- Holds down the plastic cover over the batteries of a ride-on vehicle.
- Stands on a flat steel bar, 30 mm wide and 6 mm thick. Taking the bar's top as zero, the underside of the cover is at 15 mm.
- The cover is 3 mm thick and has a 6.6 mm hole over each of the two points, which are 460 mm apart.
- The cover stands on its own rim. The worst load is a 500 N pull on its handle, which puts about 300 N on the nearer point.
- The cover comes off whenever the batteries are serviced, so the joint must bear repeated use.
- Damp, with some battery gas. 400 a year.

The cover needs a firm seat 15 mm above the bar and a thread that survives repeated removal. A short piece of 16 mm bright steel bar, sawn to 15 mm and welded on, gives both. It leaves 7 mm of the flat bar on each side for the weld.

The thread is M6, to suit the 6.6 mm holes, and is tapped right through. In so short a piece a blind hole would lose much of its depth to the drill point and the tap's lead. At 300 N the M6 section carries only 15 MPa, so handling sets the size and not strength. The 16 mm end also spreads the screw's clamping force over the plastic, which a thin spacer would dent.

S235 welds readily to the bar. The two are powder-coated together with the thread masked. That leaves the thread bare, and damp and battery gas would rust it, so it is thinly smeared with silicone grease, which spares the plastic, before the screw first goes in and again at each service. It is not filled, as the flat bar closes the hole below and trapped grease would hold the screw back.

CAD program (OpenSCAD, mm):

```openscad
// Box stud.

$fn = 96;

COVER_WALL = 3;
BOX_Z = 268;
STUD_D = 16;  // welded studs that carry the shells
BATTERY = [165, 197, 170];
BATTERY_Z = 70;
CLAMP_BAR = [30, 6];
CLAMP_PAD = [30, 390, 6];  // foam that takes up the scatter of the batteries' height
CLAMP_SQUEEZE = 2;

CLAMP_Z = BATTERY_Z + BATTERY[2] + CLAMP_PAD[2] - CLAMP_SQUEEZE;
length = BOX_Z - COVER_WALL - CLAMP_Z - CLAMP_BAR[1];
size = 6;
eps = 0.01;

difference() {
    cylinder(d = STUD_D, h = length);
    translate([0, 0, -eps])
        cylinder(d = size, h = length + 2 * eps);
}
```
